On the front of a drone's blown plastic tank sits a circuit board that runs pumps and spray heads; it needs a tray behind it. From the tank's face and the board's middle (x across, y up), the board is 120 × 62 mm, its back lies 9 mm out, and its four holes for 2.9 mm tapping screws are at (±55, ±26); pins and pegs stick out behind it by up to 4 mm. A lid of 128 × 70 mm with 6 mm corners closes on the tray at the same 9 mm. Two windows for plugs cut through the lid's rim: 98 mm long in the middle of the lower side, and 26 mm long in the side at x = 64, from y = -11 to 15. The foam seals over them lap 4 mm onto the tray's outer wall. The tank offers two M5 threads at (±56, 48), 1 mm proud of its face, and their spacing can be off by a millimetre or so. Expect pesticide, washing and 20,000 a year.

The tray is moulded in PA6-GF30, stiff enough to keep the board flat on a tank that bulges as it fills. It opens straight out of the mould, with no slides.

Its rim follows the lid, 128 × 70 mm, so that the two can be bonded against spray wherever the lid has a wall. At the lid's two windows there is no wall to bond: there the foam seals must be stuck to the tray's sides, which are plain and 8 mm high, as well as to the lid. Nothing else presses them on, and the draft sets the tray's rim 0.2 mm back from the lid's. The floor is 2.5 mm thick and leaves 5.5 mm behind the board, enough for the pins. Four posts, 6.6 mm across, hold the board at 9 mm. Their blind 2.3 mm holes take the tapping screws, which don't pierce the floor and so open no path for water.

Two ears, 4 mm thick, stand above the rim and reach the tank's threads outside the sealed space. Their holes are slots, 8 mm across and 5.5 mm high, because a blown wall never puts its threads in quite the same place. The back stands 1 mm off the tank and rests on the threads' flanges.

CAD program (OpenSCAD, mm):

```openscad
// Spray box. Tray of the spray board; z = 0 is the tank's face, y is up.

$fn = 96;
eps = 0.01;

BOTH = [1, -1];
DRAFT = 1.5;
CLEARANCE_5 = 5.5;

function corners(x, y) = [for (i = BOTH, j = BOTH) [i * x, j * y]];

INSERT_H = 1;
SPRAY_BOX = [128, 70];
SPRAY_BOX_EARS = [for (s = BOTH) [s * 56, 48]];
SPRAY_BOX_SLOT = 8;  // its ears are slotted for the scatter of the blown wall
SPRAY_BOARD_Z = 9;
SPRAY_BOARD_SCREWS = corners(55, 26);

module at(points) {
    for (p = points) translate(p) children();
}

// A disc at z0, extruded to z1; it narrows on the way by the draft angle.
// "over" prolongs it backwards from z0, along the same slope.
module disc(d, z0, z1, slope = DRAFT, over = 0) {
    start = d + 2 * over * tan(slope);
    end = d - 2 * abs(z1 - z0) * tan(slope);
    up = z1 > z0;
    translate([0, 0, up ? z0 - over : z1])
        cylinder(h = abs(z1 - z0) + over, d1 = up ? start : end, d2 = up ? end : start);
}

// A rounded rectangle, drafted in the same way.
module rect(size, r, z0, z1, slope = DRAFT, over = 0) {
    hull()
        at(corners(size[0] / 2 - r, size[1] / 2 - r))
            disc(2 * r, z0, z1, slope, over);
}

difference() {
    union() {
        difference() {
            union() {
                rect(SPRAY_BOX, 6, INSERT_H, SPRAY_BOARD_Z);
                at(SPRAY_BOX_EARS) translate([0, -8]) rect([15, 30], 6, INSERT_H, 5);
            }
            rect([SPRAY_BOX[0] - 5, SPRAY_BOX[1] - 5], 3.5, SPRAY_BOARD_Z, INSERT_H + 2.5, over = eps);
        }
        at(SPRAY_BOARD_SCREWS) disc(6.6, 3, SPRAY_BOARD_Z, 1);
    }
    at(SPRAY_BOARD_SCREWS) disc(2.3, INSERT_H + 1.4, SPRAY_BOARD_Z + eps, 0);
    at(SPRAY_BOX_EARS) rect([SPRAY_BOX_SLOT, CLEARANCE_5], 2.7, 0, SPRAY_BOARD_Z, 0);
}
```
